- Carries a 12 mm rudder shaft through the wall of a dry stern housing and keeps out fresh water at 1.5 bar, both along the shaft and round the sleeve.
- Datum: the floor of a 32 mm counterbore in the housing's outside; distances run inward along the shaft. A 25 mm bore goes on from there. The wall ends at 32 mm on the axis and, being curved, at about 33.3 mm where it is 15 mm off the axis.
- Outward, a thrust washer of 24 mm diameter must rest 4 mm above the datum. Inward, a crank's face turns at 62 mm.
- The shaft turns 30 degrees either way, at 40 degrees/s.
- Worst knock: 250 N across the shaft, 147 mm outside the datum, with 1.5 kN on the crank's arm, in a line 58 mm inside.
- The sleeve must come out for service.
- Yearly need: 4.

A long sleeve spreads the shaft's supports, so this one uses nearly all the room and ends 61.5 mm inside the datum. Polymer bushes, 10 mm long in 14 mm seats, stand at its two ends with their centres 55.5 mm apart. In the worst knock the inner one takes at most 2.2 kN, or 18 MPa on 12 × 10 mm, for a moment only.

Between them the bore opens to 12.3 mm, so the shaft touches only the bushes and seals. Two O-rings in internal grooves seal the shaft, and a third in an outside groove seals the housing's bore.

A flange of 31 mm diameter and 4 mm thickness sits in the counterbore and carries the thrust washer. A circlip groove just past the wall's inner face holds the sleeve, which can be pulled outward once the clip is off.

It is turned from 316 bar, which resists the water without a coating in the grooves.

The part in build123d (millimetres):

```python
"""Sleeve. It slides into the housing on an O-ring, and is held between its flange and a circlip.
Z runs outward along the shaft from the hull's axis; the counterbore's floor, the brief's datum, is at z = 122 (SLEEVE_SEAT)."""

import math
from build123d import *

STOCK_D = 12
CRANK_FACE = 60
SLEEVE_D, SLEEVE_SEAT, SLEEVE_TOP, SLEEVE_SEALS, SLEEVE_OUTER_SEAL, SLEEVE_CLIP = 25, 122, 126, (104, 110), 115, 87.3
GROOVES = {2: (1.6, 2.65), 3.53: (2.8, 4.7), 5.33: (4.3, 6.5)}  # O-ring cord: depth and width of its groove


def section(*corners, lead_in=0.5):
    """The half section (r, z) of a round piece. Square outside corners get a lead-in chamfer; a third number gives a corner its own."""
    ring = list(zip(corners[-1:] + corners[:-1], corners, corners[1:] + corners[:1]))
    sense = math.copysign(1, sum(a[0] * b[1] - b[0] * a[1] for a, b, _ in ring))
    points = []
    for before, here, after in ring:
        at = Vector(here[:2])
        back, on = (Vector(before[:2]) - at).normalized(), (Vector(after[:2]) - at).normalized()
        square = here[0] > 0 and abs(back.dot(on)) < 0.01 and on.cross(back).Z * sense > 0
        size = here[2] if len(here) > 2 else lead_in * square
        points += [at + back * size, at + on * size] if size else [at]
    return Face(Wire.make_polygon([(p.X, 0, p.Y) for p in points]))


def groove(r0, r1, z, width):
    revolve(section((r0, z), (r1, z), (r1, z + width), (r0, z + width), lead_in=0), Axis.Z, mode=Mode.SUBTRACT)


def seal_grooves(d, zs, cord, inside=False):
    """O-ring grooves that seal on the diameter d."""
    depth, width = GROOVES[cord]
    for z in zs:
        groove(d / 2 + (depth if inside else -depth), d / 2, z, width)


BUSH_L = 10
SLEEVE_FOOT, CLIP_T, CLIP_GROOVE = CRANK_FACE + 0.5, 1.2, 23.9  # DIN 471, 25 x 1.2

with BuildPart() as sleeve:
    r, bore, seat = SLEEVE_D / 2 - 0.03, STOCK_D / 2 + 0.15, 7
    revolve(section((seat, SLEEVE_FOOT), (r, SLEEVE_FOOT, 1), (r, SLEEVE_SEAT), (15.5, SLEEVE_SEAT), (15.5, SLEEVE_TOP), (seat, SLEEVE_TOP),
                    (seat, SLEEVE_TOP - BUSH_L), (bore, SLEEVE_TOP - BUSH_L, 0), (bore, SLEEVE_FOOT + BUSH_L, 0), (seat, SLEEVE_FOOT + BUSH_L)), Axis.Z)
    seal_grooves(STOCK_D, SLEEVE_SEALS, 2, inside=True)
    seal_grooves(SLEEVE_D, [SLEEVE_OUTER_SEAL], 2)
    groove(CLIP_GROOVE / 2, SLEEVE_D / 2, SLEEVE_CLIP - 0.05, CLIP_T + 0.1)

result = sleeve.part
```
